Holds one main blade of a 0.5 kg helicopter and lets it change pitch. Two per rotor, three helicopters a set: 360 a year. Every gram counts.

Datum: the hub's end face, x outward along the pitch axis.

- Bearing on the hub: outer ring 5 mm across, x 1.8 to 8.8; inner ring 3.2 mm across from x 0. An M2 cap screw, head 3.8 mm, tightens it from the outboard end.
- Blade: root 2.5 mm thick, M2 bolt at x 19.5, root starting at x 14.5.
- Pitch link: 7.5 mm beside the axis; its sleeve ends at x 0.3 and is held by an M1.6 screw along x.
- Pull: an 8 g blade with its centre 115 mm from the mast, at 3,000 rpm, gives 91 N.
- Pitch moves about 15 degrees each way.

The blade's pull has to reach the bearing without relying on glue. The bore is 5.1 mm, narrowing to 3.6 mm at x 1.8, and that shoulder bears on the outer ring. Over 9.5 mm² the 91 N makes about 10 MPa.

The same 5.1 mm bore runs on to the outboard end, so the bearing and its M2 screw both go in from there.

A 2.5 mm slot from x 13 takes the blade root. The blade bolt passes a clearance hole in one cheek and threads into the other.

A horn 3 mm thick rises beside the hub to carry the link's M1.6 thread. The rest is a block 8 x 10 mm, ending at x 24.

6061-T6 is light, and it holds these small threads. The piece is milled in two set-ups, bored upright, tumbled and anodised.

The part in FreeCAD (millimetres):

```python
"""Blade grip."""

import FreeCAD as App
import Part
from FreeCAD import Vector

X = Vector(1, 0, 0)
Z = Vector(0, 0, 1)
PITCH = {1.6: 0.35, 2: 0.4, 2.5: 0.45, 3: 0.5, 4: 0.7, 5: 0.8, 6: 1, 8: 1.25, 10: 1.5}
CLEARANCE = {1.6: 1.8, 2: 2.4, 2.2: 2.6, 2.5: 2.9, 3: 3.4, 4: 4.5, 5: 5.5, 6: 6.6, 8: 9}
GRIP_LONG = 24
BLADE_BOLT = 19.5
HORN = 7.5
LINK_X = -1.5
GRIP_HALF = 5
GRIP_SEAT = 5.1
FEATHER = (1.8, 8.8)

# diameter, length, seat and the way the head points
BLADE_SCREW = (2, 10, Vector(BLADE_BOLT, 0, GRIP_HALF), Z)  # this and the next in a grip's frame
LINK_SCREW = (1.6, 6, Vector(2 * LINK_X - 0.3, HORN, 0), -X)


def pad(points, z0, z1):
    """Extrudes a closed outline from z0 to z1."""
    ring = [Vector(x, y, z0) for x, y in points]
    return Part.Face(Part.makePolygon(ring + ring[:1])).extrude(Vector(0, 0, z1 - z0))


def block(x0, x1, y0, y1, z0, z1):
    return Part.makeBox(x1 - x0, y1 - y0, z1 - z0, Vector(x0, y0, z0))


def drilled(d, deep, seat, way):
    return Part.makeCylinder(d / 2, deep, seat, -way)


def tapped(screw):
    """The thread for a screw, drilled past its tip."""
    d, long, seat, way = screw
    return drilled(d, long + round(3.5 * PITCH[d], 1), seat, way)


grip = pad([(0.3, -4), (GRIP_LONG, -4), (GRIP_LONG, 4), (3.3, 4), (3.3, HORN + 2.5), (0.3, HORN + 2.5)], -GRIP_HALF, GRIP_HALF)
grip = grip.cut(block(13, 30, -5, 5, -1.25, 1.25))
grip = grip.cut(Part.makeCylinder(3.6 / 2, GRIP_LONG, Vector(0, 0, 0), X))
grip = grip.cut(Part.makeCylinder(GRIP_SEAT / 2, GRIP_LONG - FEATHER[0], Vector(FEATHER[0], 0, 0), X))  # the blade's pull bears on this shoulder
grip = grip.cut(tapped(LINK_SCREW))
grip = grip.cut(drilled(CLEARANCE[2], GRIP_HALF, BLADE_SCREW[2], BLADE_SCREW[3]))
grip = grip.cut(tapped(BLADE_SCREW))

result = grip.removeSplitter()
Part.show(result)
```
